In a six-legged solar toy, this leg rides on a crank and also drives the legs before and behind it. It turns on a drum, 9.6 mm across at its outer end and 9.7 mm at its flange, between that flange and a 14.6 mm cap 5.1 mm further out. Taking the drum's centre and the flange face as datum, it needs pin holes 16.9 mm above and 11.6 mm to each side, and a sole 21 mm below. The pins have 4.55 mm shanks and 5.2 mm barbs that catch behind an eye 4.5 mm thick, which must lie from 2.2 to 6.7 mm out. The top pin goes in from the inner side, the side pins from the outer. Other parts pass behind the arms up to 0.2 mm out. The foot takes 5.5 N upward and 3 N fore and aft. It runs dry, and 200,000 are needed a year.

Four working points around one bore make a cross, and ABS moulds it in one piece. The bore is 9.85 mm at its outer end and opens with draft toward the flange, as the drum does, so the play stays at 0.25 mm. The hub is 4.8 mm thick, which leaves 0.3 mm between flange and cap.

The eyes have 4.8 mm holes. On the side arms they stand up as bosses beside the cap, which they clear by 0.6 mm. Behind them a 5.7 mm counterbore gives the barbs room to spring out. The side arms and the neck above the hub start 1.2 mm out from the flange face, or 1.1 mm when the hub runs against it, so the parts behind them pass by at least 0.9 mm.

Hub, foot and top arm are cored from the inner face to walls of 0.75 to 2 mm, so that they cool more evenly. The neck between two of the cores stays solid, about 3.5 mm thick, and may show a sink mark. The foot has three notches in each edge. At the first one, 11 mm above the sole, the hollow section still has a modulus of about 25 mm³, so the 3 N bends it with 3 x 11 / 25 = 1.3 MPa.

The model, in build123d:

```python
"""Middle leg. About the hub, top arm along Y; Z counts outward from the robot's middle plane, and the flange face lies at Z = 20.3."""

import math
from build123d import *

DRAFT, BORE_DRAFT, WALL, LEAD_IN = 1, 0.6, 1.1, 0.3
PLAY = 0.25
SOCKET_D = 4.8
BARB_ROOM_D = 5.7  # counterbore in which the barbs spring out
BAR_W = 7.9
BAR_T = 4.5
GAP = 2
FLANK, RIM_H = 13.7, 0.3
RIM = FLANK + RIM_H  # the raised rims of the pin sockets in the robot's body, from which the layers are counted
ROCKER_IN = RIM + GAP
LEG_IN = ROCKER_IN + BAR_T + GAP
LEG_OUT = LEG_IN + BAR_T
TOP_ARM, SIDE_ARM, MID_TOE = 16.9, 11.6, 17
HUB_D, HUB_IN, HUB_OUT, HUB_SEAM = 16.4, 20.4, 25.2, 23
MID_W, SIDE_ARM_W, NECK_W, NECK_L, BEVEL = 8.1, 8.4, 9.4, 10.3, 0.7
NOTCH_W, NOTCH_DEEP, NOTCH_FIRST, NOTCH_PITCH = 1.2, 0.9, 10.2, 2.4
DRUM_D = 9.6
CROSS_IN = 21.5  # side arms and neck start further out than the hub, to clear the parts that pass behind them


def level(z):
    return Plane.XY.offset(z)


def post(at, d, root, tip, draft=BORE_DRAFT):
    """A round boss or core along Z that is d across at its tip and widens to its root."""
    ends = {tip: d / 2, root: d / 2 + abs(root - tip) * math.tan(math.radians(draft))}
    low, high = sorted(ends)
    base = Plane(origin=(*tuple(at)[:2], low))
    return Solid.make_cone(ends[low], ends[high], high - low, base) if draft else Solid.make_cylinder(d / 2, high - low, base)


def bore(at, d, low, high, lead_low=LEAD_IN, lead_high=LEAD_IN):
    """A straight hole along Z with a lead-in at each open end."""
    r = d / 2
    corners = [(0, low), (r + lead_low, low), (r, low + lead_low), (r, high - lead_high), (r + lead_high, high), (0, high)]
    section = Face(Wire.make_polygon([(x, 0, z) for x, z in dict.fromkeys(corners)]))
    return Solid.revolve(section, 360, Axis.Z).moved(Location(tuple(at)[:2]))


def bar_outline(start, end, width=BAR_W):
    with BuildSketch() as outline:
        SlotCenterPoint((Vector(start) + Vector(end)) / 2, end, width)
    return outline.sketch


arms, top, toe = [(-SIDE_ARM, 0), (SIDE_ARM, 0)], (0, TOP_ARM), (0, -MID_TOE)
with BuildPart() as part:
    with BuildSketch(level(HUB_SEAM)) as cross:
        Circle(HUB_D / 2)
        add(bar_outline(*arms, SIDE_ARM_W))
        Polygon((-NECK_W / 2, 0), (NECK_W / 2, 0), (NECK_W / 2, NECK_L - 1.9), (MID_W / 2 - 0.3, NECK_L), (0.3 - MID_W / 2, NECK_L), (-NECK_W / 2, NECK_L - 1.9), align=None)
    extrude(amount=HUB_OUT - HUB_SEAM, taper=DRAFT)
    extrude(cross.sketch, amount=CROSS_IN - HUB_SEAM, taper=DRAFT)
    add(post((0, 0), HUB_D - 0.2, HUB_SEAM, HUB_IN, DRAFT))
    # Foot and top arm, with bevelled outer edges
    for end, inner, outer in ((toe, HUB_IN, HUB_OUT), (top, LEG_IN, LEG_OUT)):
        with BuildPart() as limb:
            outline = level(HUB_SEAM) * bar_outline((0, 0), end, MID_W)
            extrude(outline, amount=outer - HUB_SEAM, taper=DRAFT)
            chamfer(limb.faces().sort_by(Axis.Z)[-1].edges(), BEVEL)
            extrude(outline, amount=inner - HUB_SEAM, taper=DRAFT)
    # Room for the cap on the drum
    add(post((0, 0), 2 * NECK_L - 1.2, LEG_OUT, HUB_OUT, 35), mode=Mode.SUBTRACT)
    for at in arms:
        add(post(at, BAR_W - 0.6, HUB_OUT, LEG_OUT))
        add(post(at, BARB_ROOM_D, CROSS_IN, LEG_IN), mode=Mode.SUBTRACT)
    for at in (*arms, top):
        add(bore(at, SOCKET_D, LEG_IN, LEG_OUT), mode=Mode.SUBTRACT)
    add(post((0, 0), DRUM_D + PLAY, HUB_IN, HUB_OUT), mode=Mode.SUBTRACT)
    add(post((0, 0), DRUM_D + PLAY, HUB_IN, HUB_IN + LEAD_IN + 0.05, 45), mode=Mode.SUBTRACT)
    # Notches in both edges of the foot
    for z, draft_from in ((HUB_IN, HUB_SEAM), (HUB_OUT, HUB_SEAM)):
        with BuildSketch(level(draft_from)):
            with Locations((0, -NOTCH_FIRST - NOTCH_PITCH)):
                with GridLocations(MID_W, NOTCH_PITCH, 2, 3):
                    Rectangle(2 * NOTCH_DEEP, NOTCH_W)
        extrude(amount=z - draft_from, taper=-DRAFT, mode=Mode.SUBTRACT)
    # Hub, foot and top arm are cored from the inner face
    with BuildSketch(level(HUB_IN)):
        add(bar_outline((0, -NOTCH_FIRST), toe, MID_W - 2 * NOTCH_DEEP - 2 * WALL))
    extrude(amount=HUB_OUT - HUB_IN - WALL, taper=DRAFT, mode=Mode.SUBTRACT)
    with BuildSketch(Plane.XZ):
        with Locations(((HUB_D + DRUM_D + PLAY) / 4, HUB_IN)):
            Trapezoid(1.3, HUB_OUT - HUB_IN - 1.4, 90 - DRAFT, align=(Align.CENTER, Align.MIN))
    revolve(axis=Axis.Z, mode=Mode.SUBTRACT)
    with BuildSketch(level(LEG_IN)):
        with Locations((0, (NECK_L + TOP_ARM - SOCKET_D / 2 - 0.8) / 2)):
            RectangleRounded(MID_W - 2.4 * WALL, 2.6, 0.6)
    extrude(amount=BAR_T - 1.6, taper=DRAFT, mode=Mode.SUBTRACT)

result = part.part
```
